A prosthetic thumb is swung by hand between two positions 68 degrees apart, and has to snap into each. Two of these parts, one at each end of the thumb's bracket, work against sprung balls. That makes 600 a year.

Datum: axis of the post on which the thumb swings.

- Post: 3 mm pin; the part turns on it.
- A second 3 mm pin, 4.2 mm from the post, turns the part with the bracket. It also meets the fixed stops, and must be pressed against them in both positions.
- Ball: 4.5 mm in diameter, sprung toward the post with 47 to 73 N. Its tip reaches to 6.6 mm from the post's axis and can be pushed back by 1.5 mm. At mid-swing it stands opposite the second pin.
- Torque wanted from each ball at rest: at least 0.4 N m.
- Room: 2.6 mm along the post; 8.1 mm from the axis toward the ball, where the face of the ball's housing stands.
- Thousands of swings, little grease.

The ball has to push the thumb on toward the nearer stop, right up to the end of the swing. A lobe with two corners does this: at each end of the swing the ball bears on one corner, off its own line.

The lobe is 6.2 mm wide with an 8 mm radius, so its corners stand 23 degrees from its middle. At 34 degrees the corner is still 11 degrees to the side of the ball's line. The ball is pressed in by 0.6 mm there and pushes with about 57 N, which gives 57 N x 9.4 mm x tan 42° = 0.5 N m. At mid-swing the 8 mm radius presses it in by 1.4 of its 1.5 mm.

A hard ball rubs on these small corners, so the part is stainless 420, laser cut 2.5 mm thick, reamed in a jig and hardened. The corners are rounded to 0.3 mm. The tail leaves 1.15 mm of wall round the second pin, which takes 500 / 4.2 = 120 N.

The model, in FreeCAD:

```python
"""Detent cam. A ball bears on one corner of the lobe or the other, and so presses the second pin against the nearer stop."""

import math
import FreeCAD as App
import Part
from FreeCAD import Vector

RUNNING_PLAY = 0.05
LINK_THICK = 2.5
POST_D = 3
CAM_R, CAM_WIDTH, CAM_CORNER, CAM_TAIL_R = 8, 6.2, 0.3, 2.7
STOP_PIN = 3
STOP_R = 4.2


def on_circle(x, z, r, angle):
    return Vector(x + r * math.cos(angle), -LINK_THICK / 2, z + r * math.sin(angle))


def flank(side):
    """The edges from the tail to the nose, below (side = -1) or above (side = 1)."""
    tail_end = on_circle(-STOP_R, 0, CAM_TAIL_R, side * tangent)
    hub_start = on_circle(0, 0, half, side * tangent)
    hub_mid = on_circle(0, 0, half, side * (tangent + square) / 2)
    hub_end = on_circle(0, 0, half, side * square)
    corner_start = on_circle(corner_x, side * corner_z, CAM_CORNER, side * square)
    corner_mid = on_circle(corner_x, side * corner_z, CAM_CORNER, side * (square + nose) / 2)
    corner_end = on_circle(0, 0, CAM_R, side * nose)
    return [
        Part.LineSegment(tail_end, hub_start).toShape(),
        Part.Arc(hub_start, hub_mid, hub_end).toShape(),
        Part.LineSegment(hub_end, corner_start).toShape(),
        Part.Arc(corner_start, corner_mid, corner_end).toShape(),
    ]


def cross_hole(d, at):
    return Part.makeCylinder(d / 2, 24, Vector(at[0], -12, at[1]), Vector(0, 1, 0))


half = CAM_WIDTH / 2
square = math.pi / 2
tangent = square + math.asin((half - CAM_TAIL_R) / STOP_R)
corner_z = half - CAM_CORNER
corner_x = math.sqrt((CAM_R - CAM_CORNER) ** 2 - corner_z ** 2)
nose = math.atan2(corner_z, corner_x)

tail_arc = Part.Arc(on_circle(-STOP_R, 0, CAM_TAIL_R, tangent),
                    on_circle(-STOP_R, 0, CAM_TAIL_R, math.pi),
                    on_circle(-STOP_R, 0, CAM_TAIL_R, -tangent)).toShape()
nose_arc = Part.Arc(on_circle(0, 0, CAM_R, -nose),
                    on_circle(0, 0, CAM_R, 0),
                    on_circle(0, 0, CAM_R, nose)).toShape()

lobe = Part.Face(Part.Wire([tail_arc] + flank(-1) + [nose_arc] + flank(1)[::-1]))
cam = lobe.extrude(Vector(0, LINK_THICK, 0))
cam = cam.cut(cross_hole(POST_D + 2 * RUNNING_PLAY, (0, 0)))
cam = cam.cut(cross_hole(STOP_PIN + 2 * RUNNING_PLAY, (-STOP_R, 0)))

result = cam
Part.show(result)
```
